Please design the body that holds a swivelling ball bearing in a machine wall. All distances are from the bearing's centre; "front" is towards the machine.

- Wall: outer face 2.5 behind centre, 10 thick, bored 62 H8 with its edge broken 0.2. Four M8 bolts on a 78 circle. Keep within a 110 circle.
- Bearing: outside a 47 sphere, 14 wide. It tilts 3 degrees, and friction must hold its angle. Its core reaches 12.7 forward and 17 back, at up to 13.8 radius. It must go in and out by hand from the back.
- Grease: the bearing takes it through 1.5 holes, 4.4 in front of centre. The supply is an M6 nipple, DIN 71412, fitted from the back and leaning away from the shaft. A push-in plug with a 10 head closes the port.
- A 33 collar turns from 13 behind centre.
- Load 6,600 N radial, 1,650 N thrust, up to 70 °C. 20,000 a year.

The seat must grip a steel ring when cold and when warm, so I choose grey iron, which expands almost like steel. It is sand cast, then turned. The seat is 46.99, 0.01 under the ring.

The seat closes in to 44.9 at both ends, so the bearing cannot slide out. Two cored slots, 18 wide and drafted 2 degrees, let the 14 wide ring in edgewise, to be swung upright. They stop 1 mm past centre.

A groove 2 wide at 4.4 in front feeds the grease holes, 2.4 clear of the slots. The M6 port leans 35 degrees from a cast recess in the back, and a 2 mm duct runs from it behind the seat to the groove.

The spigot is 62 h8 and 9.5 long, with a relief at its root so that the corner radius stays inside the bore's broken edge. The flange is 100 across and 7 thick, so its back stays 3.5 in front of the collar's face. The bolt holes are 9.

The part in CadQuery (millimetres):

```python
"""Housing."""

import cadquery as cq
from math import radians, sqrt, tan

SPHERE_D = 47  # ISO 9628 insert 204
RING_W = 14
EDGE = 0.3
FEED_Z = 4.4
FACE_Z = RING_W / 2
FLANGE_D, FLANGE_T, FLANGE_R = 100, 7, 0.6
SPIGOT_D, SPIGOT_H, SPIGOT_CHAMFER = 62, 9.5, 2  # ISO 286 h8, for a wall bored H8
RELIEF_DEPTH, RELIEF_FLAT, RELIEF_W, RELIEF_R = 0.3, 0.9, 2, 0.4
BOLTS, BOLT_CIRCLE, BOLT_D = 4, 78, 9  # clearance for M8
SEAT_D = SPHERE_D - 0.01  # grips the ring; rings are matched to seats by their swivel torque
MOUTH_D = 49
SLOT_W, SLOT_D, SLOT_R, SLOT_DRAFT = 18, 53, 2.5, 2
SLOT_END_Z, SLOT_END_R = 1, 2
GROOVE_W, GROOVE_D = 2, 50  # grease groove
RECESS_AT, RECESS_D, RECESS_DEPTH, RECESS_DRAFT, RECESS_R = 34, 20, 3.5, 25, 1.5
PORT_AT = 29.8
PORT_SUNK, PORT_TILT = 0.5, 35
SPOT_D, SPOT_DEPTH = 9, 0.4  # spot face
PORT_D, PORT_PITCH = 6, 1  # M6, for a DIN 71412 nipple
PORT_THREAD, PORT_DEPTH = 5, 6.5  # blind, for the nipple's short taper thread
DUCT_D, DUCT_DEPTH = 2, 11.5  # from the port to the grease groove, behind the seat
DUCT_AT, DUCT_TILT = 3.3, 15  # it is drilled through the port's mouth and crosses its axis this deep
SEAT_EDGE_R = sqrt((SEAT_D / 2) ** 2 - FACE_Z**2)
MOUNT_Z = FACE_Z - SPIGOT_H
BACK_Z = MOUNT_Z - FLANGE_T
PORT = cq.Location((PORT_AT, 0, BACK_Z + PORT_SUNK), (0, -PORT_TILT, 0))  # its Z points into the port
DUCT = PORT * cq.Location((0, 0, DUCT_AT), (0, PORT_TILT - DUCT_TILT, 0))
DRILL_POINT = 118


def drilled(d, depth):
    """A drilled hole from z = 0 along +Z, with the drill's point."""
    return (
        cq.Workplane("XZ")
        .polyline([(0, -1), (d / 2, -1), (d / 2, depth), (0, depth + d / 2 / tan(radians(DRILL_POINT / 2)))])
        .close()
        .revolve(360, (0, 0, 0), (0, 1, 0))
    )


def cast_pockets(stock=0):
    """The two loading slots and the plug's recess, carried on through any stock on the back face."""
    wider = 2 * stock * tan(radians(SLOT_DRAFT))
    outline = (
        cq.Sketch()
        .circle((SLOT_D + wider) / 2)
        .rect(SLOT_W + wider, FLANGE_D, mode="i")
        .vertices()
        .fillet(SLOT_R + wider / 2)
    )
    slots = (
        cq.Workplane("XY", origin=(0, 0, BACK_Z - stock))
        .placeSketch(outline)
        .extrude(SLOT_END_Z - BACK_Z + stock, taper=SLOT_DRAFT)
        .faces(">Z")
        .edges()
        .fillet(SLOT_END_R)
    )
    below_spot = (
        cq.Workplane(cq.Plane(PORT))
        .workplane(offset=-SPOT_DEPTH)
        .rect(FLANGE_D, FLANGE_D)
        .extrude(-FLANGE_D)
    )
    recess = (
        cq.Workplane("XY", origin=(RECESS_AT, 0, BACK_Z - stock))
        .circle(RECESS_D / 2 + stock * tan(radians(RECESS_DRAFT)))
        .extrude(RECESS_DEPTH + stock, taper=RECESS_DRAFT)
        .faces(">Z")
        .edges()
        .fillet(RECESS_R)
        .intersect(below_spot)
    )
    return [slots, recess]


def corner(x, z):
    """Selects the section's corner at this point."""
    return cq.selectors.NearestToPointSelector((x, z, 0))


root = SPIGOT_D / 2 - RELIEF_DEPTH
section = (
    cq.Sketch()
    .polygon([
        (0, BACK_Z), (FLANGE_D / 2, BACK_Z), (FLANGE_D / 2, MOUNT_Z), (root, MOUNT_Z), (root, MOUNT_Z + RELIEF_FLAT),
        (SPIGOT_D / 2, MOUNT_Z + RELIEF_W), (SPIGOT_D / 2, FACE_Z), (0, FACE_Z), (0, BACK_Z),
    ])
    .vertices(corner(root, MOUNT_Z)).fillet(RELIEF_R).reset()
    .vertices(corner(FLANGE_D / 2, BACK_Z)).fillet(FLANGE_R).reset()
    .vertices(corner(FLANGE_D / 2, MOUNT_Z)).chamfer(EDGE).reset()
    .vertices(corner(SPIGOT_D / 2, FACE_Z)).chamfer(SPIGOT_CHAMFER).reset()
    .circle(SEAT_D / 2, mode="s")
    .polygon(
        [(0, BACK_Z), (MOUTH_D / 2, BACK_Z), (SEAT_EDGE_R, -FACE_Z), (0, -FACE_Z), (0, BACK_Z)],
        mode="s",
    )
    .push([(0, FEED_Z)]).rect(GROOVE_D, GROOVE_W, mode="s").reset()
    .clean()
)
housing = cq.Workplane("XZ").placeSketch(section).revolve(360, (0, 0, 0), (0, 1, 0))

for pocket in cast_pockets():
    housing = housing.cut(pocket)

bolt_holes = (
    cq.Workplane("XY", origin=(0, 0, BACK_Z))
    .polarArray(BOLT_CIRCLE / 2, 180 / BOLTS, 360, BOLTS)
    .circle(BOLT_D / 2)
    .extrude(FLANGE_T)
)
spot_face = cq.Workplane(cq.Plane(PORT)).circle(SPOT_D / 2).extrude(-FLANGE_T)
thread = cq.Workplane(cq.Plane(PORT)).circle(PORT_D / 2).extrude(PORT_THREAD, both=True)

result = (
    housing.cut(bolt_holes)
    .cut(spot_face)
    .cut(cq.Workplane(obj=drilled(PORT_D - PORT_PITCH, PORT_DEPTH).val().moved(PORT)))
    .cut(thread)
    .cut(cq.Workplane(obj=drilled(DUCT_D, DUCT_DEPTH).val().moved(DUCT)))
)
```
